Six M12 countersunk screws, class 8.8, clamp a flat copper plate to what lies behind it, and need something to screw into. They are tightened hard from the front, with nobody holding nuts at the back. Each pole of the switch has two such groups, so a cabinet takes six of these parts and we need 900 a year.

Take the centre of the screw group as datum. The screws stand at 0 and ±68 mm across, in two rows 19 mm above and below. About 18 mm of thread comes through.

One group ends behind a 25 mm insulating bar. The other ends behind the upright leg of a copper bar, 190 mm wide, which reaches 39 mm down from the datum. Upward, that leg curves to the rear, and its flat back ends 31 mm above the datum. The same part has to seat flat in both places, indoors.

Loose nuts would turn with the screws, so all six threads go into one plate, which cannot turn. It also spreads the clamping force over the insulating bar better than separate nuts would.

The copper bar's bend limits the height. Its flat back ends 31 mm above the datum, so the plate is 60 mm high and stops 1 mm short. That leaves 11 mm from each screw row to the edge. Across, it is 166 mm, which gives 15 mm beyond the outer screws and stays well within the bar's 190 mm.

It is 12 mm thick. That is one screw diameter, so in S355 the threads hold class 8.8 screws at full tightness, and the 18 mm of screw fills them.

Sawn flat bar, tapped in a jig, suits 900 plain pieces a year. Zinc plating keeps them from rusting.

CAD program (OpenSCAD, mm):

```openscad
// Load nut plate.

$fn = 96;

MIDDLE_ROWS = [1099, 1137];
PLATE_BOLTS = [-68, 0, 68];
LOAD_NUT_PLATE_W = 60;
NUT_PLATE_T = 12;
THREAD_D = 12;
eps = 0.01;

length = 2 * PLATE_BOLTS[2] + 30;
width = LOAD_NUT_PLATE_W;
middle = (MIDDLE_ROWS[0] + MIDDLE_ROWS[1]) / 2;
threads = [for (x = PLATE_BOLTS, z = MIDDLE_ROWS) [x, z - middle]];

module holes(start, end, d, centres) {
    for (c = centres)
        translate([c[0], c[1], start - eps])
            cylinder(d = d, h = end - start + 2 * eps);
}

difference() {
    translate([-length / 2, -width / 2, 0])
        cube([length, width, NUT_PLATE_T]);
    holes(0, NUT_PLATE_T, THREAD_D, threads);
}
```
